This front shell of a robot servo encloses greased gears, carries the output bearing and bolts to a customer's plate at z = 0, taking 11.8 N m and passing on about 18 W of heat; 3,000 are needed a year. From the middle of that plane, in mm (x, y), it meets M4 screws in 6 mm bush necks on 34 × 90; a 26 × 8 bearing at (0, 17), z 20 to 28, loaded with 1,410 N; a turning 15.8 hub whose O-ring needs a 16 bore at z 29.3 to 31.3; and gear pins, 4 mm at (0, −4) and 3 mm at (3.94, −21.05), held up to z = 26. Gears reach 33.2 across at the output and 28.2 at the pins; a 40 × 76 × 1.2 deck lip lies flush at z = 0, with 2.5 dowels at (±15.7, 4.3) and M2 screws at (±16.1, −9.7) and (±13.2, 31.3), and 2.5 housing screws pass at (±18.7, ±37.5).

The shell must hold axes true, carry heat and stay light, so it is die-cast A380; the volume can repay a die. The cast sides have draft, and the walls and ceiling are about 2 mm, except over the bearing's rim, round the nose, where machining the seat leaves 1 mm.

Everything that locates a gear is cut from the back in one set-up: bearing seat, pin holes, dowel holes and rebate. Their positions then don't depend on the casting. The bearing seat is 25.99 mm for a press fit and ends at a shoulder, beyond which a 22 mm nose carries the 16 mm seal bore. A lead-in at its mouth protects the O-ring.

The pins are pressed in 6 mm deep, in bosses faced at z = 20. Ribs under the ceiling join the bearing boss, the pin bosses and the nearest dowel and screw bosses, because the bearing's 1,410 N acts there. The flange is 3 mm thick and 43 × 100, faced flat at the back so that heat passes into the customer's plate. Its outside is painted gloss black.

The model, in build123d:

```python
"""Gear cover."""

import math
from build123d import *

def polar(centre, length, angle):
    """The point at that length and angle from centre."""
    return centre[0] + length * math.cos(math.radians(angle)), centre[1] + length * math.sin(math.radians(angle))


def lean(height, angle):
    """How far a face with that draft leans over its height."""
    return height * math.tan(math.radians(angle))


UP, DOWN = (Align.CENTER, Align.CENTER, Align.MIN), (Align.CENTER, Align.CENTER, Align.MAX)
LEAD_IN = 0.3  # chamfer at the mouths of seats and holes
M2 = (2, 0.4)
DRILL_POINT = 140
STOCK, CAST_FILLET = 0.4, 0.6  # machining stock and inside corners of the castings
CASE_W, CASE_L, CASE_CORNER, CASE_CROWN = 42, 78, 14, 60
CORNER_X = CASE_W / 2 - CASE_CORNER
CORNER_Y = CASE_L / 2 - CASE_CROWN + math.sqrt((CASE_CROWN - CASE_CORNER) ** 2 - CORNER_X ** 2)
OUTPUT = (0, 17)
STAGES = {1: (0.5, 10, 55, 0.4), 2: (0.5, 15, 55, 0.3), 3: (0.7, 11, 39, 0.35), 4: (1, 10, 32, 0.4)}
ZIGZAG = 13  # end pin and motor lie this many degrees to either side of the centre line
CENTRES = {n: module * (pinion + wheel) / 2 for n, (module, pinion, wheel, _) in STAGES.items()}
CENTRE_PIN = polar(OUTPUT, CENTRES[4], -90)
END_PIN = polar(CENTRE_PIN, CENTRES[3], -90 + ZIGZAG)
CENTRE_PIN_D = 4
END_PIN_D = 3
PIN_TOP = 26  # both pins are pressed into the cover this far, and slide into the deck
PRESS = 0.02
SHIM_T, END_PLAY = 0.3, 0.15
FIRST_Z = -1.8
FIRST_L = 7.8
THIRD_Z = FIRST_Z + FIRST_L + END_PLAY + SHIM_T
THIRD_L = 13.1
THIRD_TOP = THIRD_Z + THIRD_L
BOSS_Z = THIRD_TOP + SHIM_T + END_PLAY  # face of the bosses under the cover's front
FRONT_BEARING_D, FRONT_BEARING_W, FRONT_BEARING_Z = 26, 8, BOSS_Z  # 6000, static rating 1960 N
FRONT_SEAT = FRONT_BEARING_D - 0.01
HUB_Z = FRONT_BEARING_Z + FRONT_BEARING_W
FLANGE_W, FLANGE_L, FLANGE_T, FLANGE_CORNER, FLANGE_EDGE = 43, 100, 3, 4.5, 0.8
FLANGE_BREAK = 0.3  # chamfer round the faced back
MOUNT_PITCH, MOUNT_HOLE = (34, 90), 6.5
CASE_SCREW_PITCH, CASE_SCREW_HOLE, CASE_SCREW_SINK, CASE_SCREW_RECESS = (37.4, 75), 2.8, 5.2, 0.4
CASE_SCREWS = [(x * CASE_SCREW_PITCH[0] / 2, y * CASE_SCREW_PITCH[1] / 2) for y in (1, -1) for x in (-1, 1)]
COVER_H, COVER_INSET, COVER_DRAFT, COVER_CHAMFER, COVER_SOFT, COVER_ROOT = 29, 0.3, 1, 1.4, 0.6, 0.5
COVER_SLANT_Y, COVER_SLANT, COVER_SLANT_EDGE = -26.5, 42, 2
GUSSET_T, GUSSET_H, GUSSET_FOOT, GUSSET_BLEND, GUSSET_EDGE = 2, 15, 49, 4.5, 0.6
COVER_WALL, ROOM_INSET, ROOM_DRAFT, ROOM_CORNER = 2, 2.1, 2, 1.6
NOSE_D, NOSE_TOP, SEAL_BORE, SEAL_MOUTH = 22, 32, 16, 16.8  # boss behind the disc
COVER_BOSSES = [(OUTPUT, FRONT_BEARING_D + 3.6), (CENTRE_PIN, 8), (END_PIN, 6.4)]  # centre and diameter
CEILING_RIB, CEILING_RIB_Z = 2.4, BOSS_Z + 2
PIN_HOLE_TOP = PIN_TOP + 0.7
REBATE_INSET = 0.9
RIM_Z = 1.2
DECK_SCREWS = [(side * x, y) for x, y in ((16.1, -9.7), (13.2, 31.3)) for side in (-1, 1)]
DECK_SCREW_BOSS = 4
DECK_THREAD_L = 6
DECK_HOLE_L = 8
DOWELS = [(side * 15.7, 4.3) for side in (-1, 1)]
DOWEL_BOSS = 5
DOWEL_D = 2.5
DOWEL_TOP = RIM_Z + 6  # pressed into the cover; they stand far enough out to enter the deck before bearing and pins do
WALL_BOSSES = [(centre, DECK_SCREW_BOSS) for centre in DECK_SCREWS] + [(centre, DOWEL_BOSS) for centre in DOWELS]
COVER_SLANT_PLANE = Plane((0, COVER_SLANT_Y, COVER_H), (1, 0, 0), (0, *polar((0, 0), 1, 90 + COVER_SLANT)))


def case_outline(inset=0):
    """Straight sides, crowned ends and large corners, set in by inset."""
    with BuildSketch() as outline:
        Rectangle(CASE_W - 2 * inset, 2 * CASE_L)
        for end in (1, -1):
            with Locations((0, end * (CASE_L / 2 - CASE_CROWN))):
                Circle(CASE_CROWN - inset, mode=Mode.INTERSECT)
        fillet(outline.vertices(), CASE_CORNER - inset)
    return outline.sketch


def turned(*outline):
    """A solid of revolution about Z through points (diameter, z)."""
    with BuildPart() as solid:
        with BuildSketch(Plane.XZ):
            corners = [(d / 2, z) for d, z in outline]
            area = sum(a[0] * b[1] - b[0] * a[1] for a, b in zip(corners, corners[1:] + corners[:1]))
            Polygon(*(corners if area > 0 else corners[::-1]), align=None)
        revolve(axis=Axis.Z)
    return solid.part


def bored(d, mouth, floor, chamfer_by=LEAD_IN):
    """A hole from z = mouth to z = floor with a chamfered mouth."""
    way = math.copysign(1, floor - mouth)
    return turned((0, mouth), (d + 2 * chamfer_by, mouth), (d, mouth + way * chamfer_by), (d, floor), (0, floor))


def drilled(d, mouth, depth):
    """A blind hole with the drill's point; a negative depth goes down."""
    point = math.copysign(lean(d / 2, 90 - DRILL_POINT / 2), depth)
    return turned((0, mouth), (d, mouth), (d, mouth + depth), (0, mouth + depth + point))


def tapped(d, pitch, mouth, thread, depth):
    """A blind tapped hole: the thread at its major diameter, then the tap drill."""
    return turned((0, mouth), (d, mouth), (d, mouth + thread), (0, mouth + thread)) + drilled(d - pitch, mouth, depth)


def drafted(d, tip, root, angle):
    """A round boss or core pin, d across at z = tip, that thickens toward z = root."""
    return turned((0, tip), (d, tip), (d + 2 * lean(abs(root - tip), angle), root), (0, root))


def tapered(sketch, root, tip, angle):
    """The sketch at z = root, extruded up or down to z = tip with that draft."""
    with BuildPart() as prism:
        with BuildSketch(Plane.XY.offset(root)):
            add(sketch)
        extrude(amount=tip - root)
        draft(prism.faces().filter_by(Plane.XY, reverse=True), Plane((0, 0, root), z_dir=(0, 0, tip - root)), angle)
    return prism.part


def wall_boss(centre, d):
    """A boss that a web as wide as itself ties to the nearest wall."""
    x, y = centre
    angle = math.degrees(math.atan2(y - max(-CORNER_Y, min(y, CORNER_Y)), x - math.copysign(CORNER_X, x)))
    with BuildSketch() as boss:
        with Locations(polar(centre, d / 2, angle)):
            SlotCenterToCenter(d, d, rotation=angle)
    return boss.sketch


def level_face(builder, z):
    """The largest face that lies flat at that height."""
    return builder.faces().filter_by(Plane.XY).filter_by_position(Axis.Z, z - 0.01, z + 0.01).sort_by(SortBy.AREA)[-1]


def corners_of(face):
    """The vertices at which the outline has a kink."""
    edges = face.outer_wire().order_edges()
    kinks = [b.position_at(0) for a, b in zip(edges, edges[1:] + edges[:1]) if a.tangent_at(1).get_angle(b.tangent_at(0)) > 1]
    return [vertex for vertex in face.vertices() if any((kink - vertex.center()).length < 0.01 for kink in kinks)]


def cover_skin():
    """The outside of the cover's casting."""
    with BuildPart() as dome:
        with BuildSketch(Plane.XY.offset(FLANGE_T)):
            add(case_outline(COVER_INSET))
        extrude(amount=COVER_H - FLANGE_T, taper=COVER_DRAFT)
        chamfer(dome.faces().sort_by(Axis.Z)[-1].edges(), COVER_CHAMFER)
        split(bisect_by=COVER_SLANT_PLANE, keep=Keep.BOTTOM)
        fillet(dome.faces().filter_by(COVER_SLANT_PLANE).edges(), COVER_SLANT_EDGE)
        chamfer_edges = dome.edges().filter_by(Plane.XY).filter_by_position(Axis.Z, COVER_H - 2 * COVER_CHAMFER, COVER_H + 1)
        fillet(chamfer_edges.filter_by_position(Axis.Y, -CORNER_Y / 2, CASE_L), COVER_SOFT)
        with BuildSketch(Plane.XY.offset(FLANGE_T)):
            add(case_outline(COVER_INSET - COVER_ROOT - 0.05))
        extrude(amount=-FLANGE_T / 2)
        fillet(dome.faces().filter_by(Plane.XY).sort_by(Axis.Z)[1].inner_wires()[0].edges(), COVER_ROOT)

    wall = CASE_L / 2 - COVER_INSET
    with BuildPart() as gusset:
        with BuildSketch(Plane.XY.offset(FLANGE_T)) as plan:
            with Locations((0, wall - 2)):
                Rectangle(GUSSET_T + 2 * GUSSET_BLEND + 1, 1.6, align=UP[1:])
                Rectangle(GUSSET_T, FLANGE_L / 2 - wall + 2, align=UP[1:])
            fillet(plan.vertices().filter_by(lambda v: abs(abs(v.X) - GUSSET_T / 2) < 0.01 and v.Y < wall), GUSSET_BLEND)
        extrude(amount=GUSSET_H + 3, taper=COVER_DRAFT)
        slope = Plane((0, GUSSET_FOOT, FLANGE_T), (1, 0, 0), (0, GUSSET_H, GUSSET_FOOT - wall))
        split(bisect_by=slope, keep=Keep.BOTTOM)
        fillet(gusset.faces().filter_by(slope).edges().filter_by(lambda edge: 0.5 < abs(edge.center().X) and edge.center().Y > wall - 0.5), GUSSET_EDGE)

    with BuildPart() as foot:  # blends the gusset into the flange
        extrude(plan.sketch, COVER_ROOT + 0.05, taper=COVER_DRAFT)
        with BuildSketch(Plane.XY.offset(FLANGE_T)):
            with Locations((0, wall)):
                Rectangle(FLANGE_W / 2, FLANGE_L / 3)
        extrude(amount=-0.1)
        fillet(level_face(foot, FLANGE_T).inner_wires()[0].edges(), COVER_ROOT)
        split(bisect_by=slope.offset(-GUSSET_EDGE - 0.05), keep=Keep.BOTTOM)

    with BuildPart() as skin:
        with BuildSketch(Plane.XY.offset(-STOCK)):
            RectangleRounded(FLANGE_W, FLANGE_L, FLANGE_CORNER)
        extrude(amount=FLANGE_T + STOCK, taper=COVER_DRAFT)
        fillet(skin.faces().sort_by(Axis.Z)[-1].edges(), FLANGE_EDGE)
        add(dome.part)
        add(gusset.part)
        add(foot.part)
        with Locations(OUTPUT):
            add(drafted(NOSE_D, NOSE_TOP, COVER_H, 5))
        chamfer(skin.faces().sort_by(Axis.Z)[-1].edges(), COVER_ROOT)
        fillet(level_face(skin, COVER_H).inner_wires()[0].edges(), CAST_FILLET)
        with Locations((*OUTPUT, NOSE_TOP)):  # lead-in for the seal
            Cone(SEAL_MOUTH / 2 - lean(1.5, 30), SEAL_MOUTH / 2, 1.5, align=DOWN, mode=Mode.SUBTRACT)
        with GridLocations(*MOUNT_PITCH, 2, 2):
            add(drafted(MOUNT_HOLE - 0.2, -STOCK, FLANGE_T, 2), mode=Mode.SUBTRACT)
        with Locations(*CASE_SCREWS):
            rim = FLANGE_T - CASE_SCREW_RECESS
            add(turned((0, -STOCK), (CASE_SCREW_HOLE - 0.2, -STOCK), (CASE_SCREW_HOLE, rim - (CASE_SCREW_SINK - CASE_SCREW_HOLE) / 2),
                       (CASE_SCREW_SINK, rim), (CASE_SCREW_SINK + 0.1, FLANGE_T), (0, FLANGE_T)), mode=Mode.SUBTRACT)
    return skin.part


def cover_room():
    """The gear chamber as cast, with the rebate and the cored hole for bearing and seal."""
    ceiling, boss_z = COVER_H - COVER_WALL, BOSS_Z - STOCK
    with BuildSketch() as mouth:
        add(case_outline(ROOM_INSET))
        for centre, d in WALL_BOSSES:
            add(wall_boss(centre, d), mode=Mode.SUBTRACT)
        fillet(corners_of(mouth.face()), ROOM_CORNER)
    with BuildSketch() as ribs:  # from boss to boss
        for ends in ((CENTRE_PIN, END_PIN), *((OUTPUT, centre) for centre in (CENTRE_PIN, *DOWELS, *DECK_SCREWS[2:]))):
            SlotCenterPoint((Vector(ends[0]) + Vector(ends[1])) / 2, ends[1], CEILING_RIB)
    with BuildPart() as room:
        add(tapered(mouth.sketch, -STOCK, ceiling, ROOM_DRAFT))
        add(tapered(case_outline(REBATE_INSET + STOCK), -STOCK, RIM_Z - STOCK, 5))
        for centre, d in COVER_BOSSES:
            with Locations(centre):
                add(drafted(d, boss_z, ceiling + 1, ROOM_DRAFT), mode=Mode.SUBTRACT)
        add(tapered(ribs.sketch, ceiling, CEILING_RIB_Z, 5), mode=Mode.SUBTRACT)
        split(bisect_by=COVER_SLANT_PLANE.offset(-COVER_WALL), keep=Keep.BOTTOM)
        fillet(room.faces().filter_by(Plane.XY).group_by(Axis.Z)[-1].edges(), CAST_FILLET)
        seat, bore, shoulder = FRONT_BEARING_D - 2 * STOCK, SEAL_BORE - 2 * STOCK, HUB_Z - STOCK
        with Locations(OUTPUT):
            add(turned((0, boss_z), (seat + 0.3, boss_z), (seat - 0.3, shoulder), (bore + 0.2, shoulder), (bore - 0.2, NOSE_TOP), (0, NOSE_TOP)))
        fillet(level_face(room, shoulder).outer_wire().edges(), CAST_FILLET)
    return room.part


with BuildPart() as cover:
    add(cover_skin())
    add(cover_room(), mode=Mode.SUBTRACT)
    split(bisect_by=Plane.XY, keep=Keep.TOP)  # the faced back
    chamfer(level_face(cover, 0).outer_wire().edges(), FLANGE_BREAK)
    extrude(case_outline(REBATE_INSET), RIM_Z, mode=Mode.SUBTRACT)
    for centre, d in COVER_BOSSES:
        with Locations((*centre, BOSS_Z)):
            Cylinder(d / 2 + 0.2, 1, align=DOWN, mode=Mode.SUBTRACT)
    with Locations(OUTPUT):
        add(bored(FRONT_SEAT, BOSS_Z, HUB_Z), mode=Mode.SUBTRACT)
        Cylinder(SEAL_BORE / 2, NOSE_TOP, align=UP, mode=Mode.SUBTRACT)
    for centre, d in ((CENTRE_PIN, CENTRE_PIN_D), (END_PIN, END_PIN_D)):
        with Locations(centre):
            add(bored(d - PRESS, BOSS_Z, PIN_HOLE_TOP), mode=Mode.SUBTRACT)
    with Locations(*DOWELS):
        add(bored(DOWEL_D - PRESS, RIM_Z, DOWEL_TOP + 1), mode=Mode.SUBTRACT)
    with Locations(*DECK_SCREWS):
        add(tapped(*M2, RIM_Z, DECK_THREAD_L, DECK_HOLE_L), mode=Mode.SUBTRACT)

result = cover.part
```
